A NEMA 17 stepper motor drives a lead screw through a rigid coupler, and needs a mount that holds it in line with the screw. From the motor's axis: its pilot is 22 mm in diameter, its four M3 threads lie on a 31 mm square, and its body is 42.3 mm square. Two round posts, 14 mm in diameter, come from the machine's frame, 32 mm to the left and right of the axis, and M6 screws pass through them from the motor's side. The coupler, 25 mm in diameter, turns with its end 10 mm in front of the motor's face. The motor weighs 0.34 kg and reacts with up to 0.4 N m. The screw's thrust is taken elsewhere. Fifty mounts a year, used indoors.

A rigid coupler forgives little misalignment, so the fits between motor, plate and posts matter more than strength: 0.4 N m over posts 64 mm apart is only 6 N on each. I use 6 mm 6061-T6 plate, laser-cut to 84 x 44 mm, and then bore the 22.2 mm pilot hole and the two post seats in one set-up. A laser edge would not locate them well enough.

The seats are 14 mm across and 2 mm deep, so the posts place the plate and the M6 screws, in 6.6 mm holes, only clamp it. Four 3.4 mm holes take the motor's screws. The plate leaves 4 mm to the turning coupler. Its height just covers the motor, and its length leaves 3 mm of metal outside each seat. The M6 heads clear the motor's sides by nearly 6 mm.

The part in CadQuery (millimetres):

```python
"""Motor plate."""

import cadquery as cq

SIDES = (-1, 1)
CLEAR = {2: 2.4, 3: 3.4, 4: 4.5, 5: 5.5, 6: 6.6, 8: 9.0, 10: 11.0}
LEAD_IN = 0.5
MOTOR_HOLES = 31
MOTOR_POINTS = [(a * MOTOR_HOLES / 2, b * MOTOR_HOLES / 2) for a in SIDES for b in SIDES]
PILOT_BORE = 22.2
THIN_PLATE = 6
POST_D, POST_X, POST_SEAT = 14, 32, 2
MOTOR_PLATE = (84, 44, 6)  # length, height, corner

MOTOR_PLATE_HOLES = [(s * POST_X, 0) for s in SIDES]

length, height, corner = MOTOR_PLATE

plate = (
    cq.Workplane("XY")
    .box(length, height, THIN_PLATE, centered=(True, True, False))
    .edges("|Z")
    .fillet(corner)
    .faces(">Z")
    .workplane(origin=(0, 0, 0))
    .hole(PILOT_BORE)
    .pushPoints(MOTOR_POINTS)
    .hole(CLEAR[3])
    .pushPoints(MOTOR_PLATE_HOLES)
    .cboreHole(CLEAR[6], POST_D, POST_SEAT)
)

# A fitting bore with its lead-in.
plate = (
    plate.faces(">Z")
    .edges("%CIRCLE")
    .filter(lambda e: abs(e.radius() - POST_D / 2) < 1e-6)
    .chamfer(LEAD_IN)
)

result = plate
```
